A drone lifts 3 kg of bait on four propellers; this is the one that turns anticlockwise seen from above. The motor axes stand 339 mm apart, and neighbouring discs may not touch. Each propeller gives 14 N in loaded hover and 24 N at most, at 0.6 N m, and never passes 7,500 rpm. It seats on a flat adapter 23 mm across, with a 6 mm pilot 2.5 high in the middle and four M3 threads on a 15.5 mm circle. The screws are M3 x 16 cap screws with heads 5.5 mm across and 3 high. Blades get wet with salt water, meet sand and are handled by the owner, so edges may not be sharp. We need 6,000 a year of this hand.

The axes allow a 330 mm disc with 9 mm to spare. Three blades put more area in it than two, so they reach the thrust at lower speed.

The blade root decides the material. At 24 N each blade lifts 8 N, about 103 mm outside the hub's rim. With a section modulus of roughly 14 mm³ that bends it to 59 MPa. A 7 g blade with its mass at 79 mm adds 340 N of pull at 7,500 rpm, or 9 MPa. Damp PA6 with 30% glass bears about 100, so fatigue must be tested. A sharp corner between blade and hub at least doubles the bending stress there, to 118 MPa or more: too much. So each root has a fillet of 1.5 mm on the underside, where lift pulls, and 0.6 on top, where the hub's rim leaves less room. At 1.5 mm the peak is about 1.3 times the plain 68 MPa, or 88. On top lift pushes and the pull eases it to a plain 50 MPa; at 0.6 mm the peak is about 1.6 times that, or 80.

The blade is about 3.5 mm thick at the hub and 1.1 at the tip, with blunt edges of 0.7. Hub and blades are one moulding. The hub is 13 mm high, the screw heads sink 3.2 into it, and four pockets from below keep its walls even.

CAD program (FreeCAD, mm):

```python
"""Propeller CCW. Heights are from the hub's top; its underside, at z = -13, seats on the adapter."""

import math

import FreeCAD as App
import Part
from FreeCAD import Vector

DRAFT = 1
HUB_D, HUB_H, HUB_PCD, HUB_BORE, HUB_SINK = 23.5, 13, 15.5, 6, 3.2
BLADE_LAND = 0.7  # blunt edges
ROOT_FILLET = {1: 0.6, -1: 1.5}  # radius between hub and blade, on top (1) and on the underside (-1), where lift pulls
RUN_OUT = 10  # angle at which these fillets run out into the blade
BLADE = [  # radius, leading edge, trailing edge, their heights, thickness
    (8, 5.8, -5.6, -2.6, -9, 4.2),
    (20, 7, -7.8, -1.5, -10.3, 3.7),
    (36, 8, -11.4, -0.6, -11.4, 3.1),
    (52, 8.6, -14.1, -0.3, -11.3, 2.8),
    (76, 8.6, -15.5, -0.3, -9.8, 2.5),
    (100, 7.6, -14.6, -0.6, -7.8, 2.2),
    (124, 6.2, -12.2, -1, -6.2, 1.9),
    (146, 4.6, -9.4, -1.4, -4.8, 1.6),
    (156, 3.8, -8.1, -1.6, -4.3, 1.4),
    (161, 2.8, -7.4, -1.8, -4, 1.3),
    (164, 0.8, -7, -2.2, -3.8, 1.2),
    (165, -1.6, -6.7, -2.7, -3.7, 1.1),
]
MAX_DEGREE = 8  # of the lofted surfaces


def tan(degrees):
    return math.tan(math.radians(degrees))


def post(d, tip, root, draft=DRAFT):
    """A drafted round post or core pin: d across at height tip, wider toward height root."""
    h = abs(root - tip)
    return Part.makeCone(d / 2, d / 2 + h * tan(draft), h, Vector(0, 0, tip), Vector(0, 0, root - tip))


def polar(shape, radius, count, start=0):
    """Copies of a shape, evenly spaced about z."""
    moved = shape.translated(Vector(radius, 0, 0))
    return [moved.rotated(Vector(0, 0, 0), Vector(0, 0, 1), start + k * 360 / count) for k in range(count)]


def spline(points):
    curve = Part.BSplineCurve()
    curve.interpolate(Points=points, Parameters=[float(k) for k in range(len(points))])
    return curve.toShape()


def line(a, b):
    return Part.LineSegment(a, b).toShape()


def camber_line(row, places=tuple((k / 8) ** 1.6 for k in range(9))):
    """Points on a blade section's middle line from the leading edge back, each with the thickness there."""
    r, lead, trail, lead_z, trail_z, thick = row
    return [
        (
            Vector(r, lead + (trail - lead) * s, lead_z + (trail_z - lead_z) * s + 0.14 * (lead - trail) * s * (1 - s)),
            BLADE_LAND + (thick - BLADE_LAND) * 2.6 * math.sqrt(s) * (1 - s),
        )
        for s in places
    ]


def blade_section(row):
    back, face = ([p + Vector(0, 0, side * t / 2) for p, t in camber_line(row)] for side in (1, -1))
    return Part.Wire([spline(back), line(back[-1], face[-1]), spline(face), line(face[0], back[0])])


def blade():
    return Part.makeLoft([blade_section(row) for row in BLADE], True, False, False, MAX_DEGREE)


def root_fillet(side):
    """The fillet between hub and blade, on top (side 1) or on the underside (-1). It is sunk into both, and stops 0.25 short of the blade's edges."""
    radius, sections = ROOT_FILLET[side], []
    turns = [math.radians(angle) for angle in range(0, 91 - RUN_OUT, 10)]
    places = [0.02 + 0.96 * (k / 8) ** 1.6 for k in range(9)]
    inner, outer = ([p + Vector(0, 0, side * t / 2) for p, t in camber_line(row, places)] for row in BLADE[:2])
    for a, b in zip(inner, outer):  # an upright section along the blade at each place
        out = (b - a) * (1 / math.hypot(b.x - a.x, b.y - a.y))
        wall = HUB_D / 2 - 0.12 * abs(1 + 2 * (a.z + side * radius) / HUB_H)  # the hub's radius there
        along = a.x * out.x + a.y * out.y
        foot = a + out * (math.sqrt(along**2 + wall**2 - a.x**2 - a.y**2) - along)
        cove = [
            foot
            + out * (radius * (1 - math.cos(t)) - 0.05)
            + Vector(0, 0, side * (radius * (math.sin(turns[-1]) - math.sin(t)) + 0.1))
            for t in turns
        ]
        tail = cove[-1] + out * 2 - Vector(0, 0, side * 2 * tan(RUN_OUT))
        heel = foot - out - Vector(0, 0, side * 0.25)
        sections.append(Part.Wire([spline(cove), line(cove[-1], tail), line(tail, heel), line(heel, cove[0])]))
    return Part.makeLoft(sections, True, False, False, MAX_DEGREE)


def hub():
    r = HUB_D / 2
    lower = Part.makeCone(r - 0.12, r, HUB_H / 2, Vector(0, 0, -HUB_H))
    upper = Part.makeCone(r, r - 0.12, HUB_H / 2, Vector(0, 0, -HUB_H / 2))
    rim = [e for e in upper.Edges if abs(e.CenterOfMass.z) < 0.01]
    return lower.fuse(upper.makeFillet(0.4, rim))


def hub_holes(mouth):
    """The bore, the screw holes and the pockets between them, as they are cored from the top (0) or from the underside."""
    screw = post(3.2, -HUB_SINK, mouth, DRAFT / 2) if mouth else post(5.7, -HUB_SINK, mouth)
    holes = [post(HUB_BORE, -HUB_SINK, mouth, DRAFT / 2)] + polar(screw, HUB_PCD / 2, 4)
    pockets = polar(post(4.4, -HUB_SINK - 0.6, -HUB_H, DRAFT / 2), HUB_PCD / 2, 4, 45)
    return holes + pockets if mouth else holes


def make_propeller_ccw():
    propeller = hub().fuse(polar(blade(), 0, 3))
    fillets = [copy for side in ROOT_FILLET for copy in polar(root_fillet(side), 0, 3)]
    propeller = propeller.fuse(fillets).removeSplitter()
    return propeller.cut(hub_holes(0) + hub_holes(-HUB_H))


result = make_propeller_ccw()
Part.show(result)
```
